We need the left side of a lacquered table-top chest, 200 a year. It holds the other boards together, and drawers rub along its inner face.

Heights are from its lower end, depths from its front edge, reaches outward from its inner face.
- Bottom board: heights 0 to 8. Top: 412.5 to 424.5. Both are 300 deep and reach 8 in three fingers 60 wide, centred at depths 30, 150 and 270. A 2.9 mm hole for a 25 mm tapered peg runs down each finger, at reach 4.
- Three shelves, 9 thick: undersides at 146.5, 255.5 and 344; they reach 4.8 from depth 17 back, with a 3 mm radius in the corner that starts at depth 14.
- Back: 6 thick, outer face at depth 300, reach 7.8.
- Two 3.5 mm screws from below: depths 70 and 230, reach 5.5, 24 mm into the wood.

It carries 50 N from the top and about 20 N near the front of a shelf. Cloth and lacquer cover the outside, where no joint may show. Rooms go from dry to damp.

The boards that meet this side swell in depth, so it must do the same. It is edge-glued cedar with the grain upright, 12 mm thick, routed from both faces.

The sockets for the fingers and the rebate for the back are 8 mm deep, which leaves 4 mm of wood over them outside. Two fingers of its own, 59.8 wide, stand between the sockets at each end. Their corners are relieved for a 6 mm cutter, so that square fingers seat.

The shelf grooves are 5 deep and 9.2 high. They stop 10 mm behind the front edge, so none shows there, and their round ends are clear of the shelf at depth 14.

Pilots of 2.3 mm for the pegs are drilled through the neighbours' holes after gluing, so they always line up; those for the screws are 2.5 mm. The outer edges are rounded at 4 mm and the upper corners at 6 mm, for the cloth to turn round.

CAD program (FreeCAD, mm):

```python
"""Left side. Inner face up on z = 0, top toward +y; hand is the way along x that its front edge looks. The origin is at height 210.25 and depth 150."""

import FreeCAD as App
import Part
from FreeCAD import Vector

HEIGHT = 455
DEPTH = 305
FIT = 0.2  # room for glue
PLINTH_H = 30
PLINTH_OUT = 2.5
SCREW_X = (-80, 80)
SCREW_IN = 9
POCKET_H = 15
SCREW_L = 40
SCREW_PILOT = 2.5
RING_T = 0.8
CLOTH = 0.5
CASE_D = DEPTH - 2 * PLINTH_OUT
CASE_H = HEIGHT - PLINTH_H - CLOTH
BOARD, BOTTOM_T, SHELF_T, TOP_R, EDGE_R = 12, 8, 9, 6, 4
JOINT, FINGER = 8, CASE_D / 5  # five blind fingers at each corner
CUTTER_D = 6  # relieves the fingers' corners and rounds the grooves' ends
GROOVE = 5
GROOVE_STOP = 10
BACK_T = 6
INSIDE_D = CASE_D - BACK_T
INSIDE_H = CASE_H - BOTTOM_T - BOARD
DRAWER_H = [58, 78, 98, 136]
TOP_PLAY = [1.5, 1.5, 2, 2.5]  # in bare wood: room for lacquer, and for 1.3 % of swelling in each height
DRAWER_Z = [sum(DRAWER_H[i + 1:] + TOP_PLAY[i + 1:]) + (3 - i) * SHELF_T - INSIDE_H / 2 for i in range(4)]  # from midway between the bottom and top boards
SHELF_Z = [z - SHELF_T / 2 for z in DRAWER_Z[:3]]
PEG_L = 25
PEG_PILOT = 2.3
HOLE_SPARE = 1
FINGER_X = (-2 * FINGER, 0, 2 * FINGER)
SCREW_BITE = SCREW_L - RING_T - (PLINTH_H - POCKET_H) - FIT
SIDE_HOLES = [([(x, INSIDE_H / 2, -JOINT / 2) for x in FINGER_X], (0, -1, 0), PEG_PILOT, PEG_L - BOARD),
              ([(x, -INSIDE_H / 2, -JOINT / 2) for x in FINGER_X], (0, 1, 0), PEG_PILOT, PEG_L - BOTTOM_T),
              ([(x, FIT - JOINT - INSIDE_H / 2, SCREW_IN - PLINTH_OUT - BOARD) for x in SCREW_X], (0, 1, 0), SCREW_PILOT, SCREW_BITE)]

hand = -1


def block(x, y, length, width, depth):
    """Box centred on x, y that reaches from z = 0 down to depth."""
    return Part.makeBox(length, width, depth, Vector(x - length / 2, y - width / 2, -depth))


side = Part.makeBox(CASE_D, CASE_H, BOARD, Vector(-CASE_D / 2, -INSIDE_H / 2 - BOTTOM_T, -BOARD))
top_corners = [e for e in side.Edges if e.BoundBox.ZLength > 1 and e.BoundBox.YMin > 0]
side = side.makeFillet(TOP_R, top_corners)
outer_edges = [e for e in side.Edges
               if e.BoundBox.ZMax < -BOARD + 0.1 and e.BoundBox.YMax > -INSIDE_H / 2]
side = side.makeFillet(EDGE_R, outer_edges)

# sockets round two fingers at each end, and the back's rebate
fingers = [block(x, y, FINGER - FIT, JOINT - FIT, JOINT)
           for x in (-FINGER, FINGER)
           for y in (-(INSIDE_H + JOINT - FIT) / 2, (INSIDE_H + JOINT - FIT) / 2)]
corners = [(x + dx, y)
           for x in (-FINGER, FINGER)
           for dx in (-(FINGER - FIT) / 2, (FINGER - FIT) / 2)
           for y in (-INSIDE_H / 2, INSIDE_H / 2)]
reliefs = [Part.makeCylinder(CUTTER_D / 2, JOINT, Vector(x, y, -JOINT)) for x, y in corners]
rebate = block(-hand * INSIDE_D / 2, 0, BACK_T, INSIDE_H, JOINT)
bottom_end = block(0, -(INSIDE_H + BOARD) / 2, CASE_D, BOARD, JOINT)
top_end = block(0, (INSIDE_H + BOARD) / 2, CASE_D, BOARD, JOINT)
sockets = bottom_end.fuse(top_end).cut(fingers).fuse(reliefs + [rebate]).removeSplitter()
side = side.cut(sockets)

# stopped grooves
for z in SHELF_Z:
    groove = block(-hand * GROOVE_STOP, z + FIT / 2, CASE_D, SHELF_T + FIT, GROOVE)
    groove = groove.makeFillet(CUTTER_D / 2, [e for e in groove.Edges if e.BoundBox.ZLength > 1])
    side = side.cut(groove)

for mouths, along, diameter, depth in SIDE_HOLES:
    for at in mouths:
        hole = Part.makeCylinder(diameter / 2, depth + HOLE_SPARE, Vector(*at), Vector(*along))
        side = side.cut(hole)

result = side.removeSplitter()
Part.show(result)
```
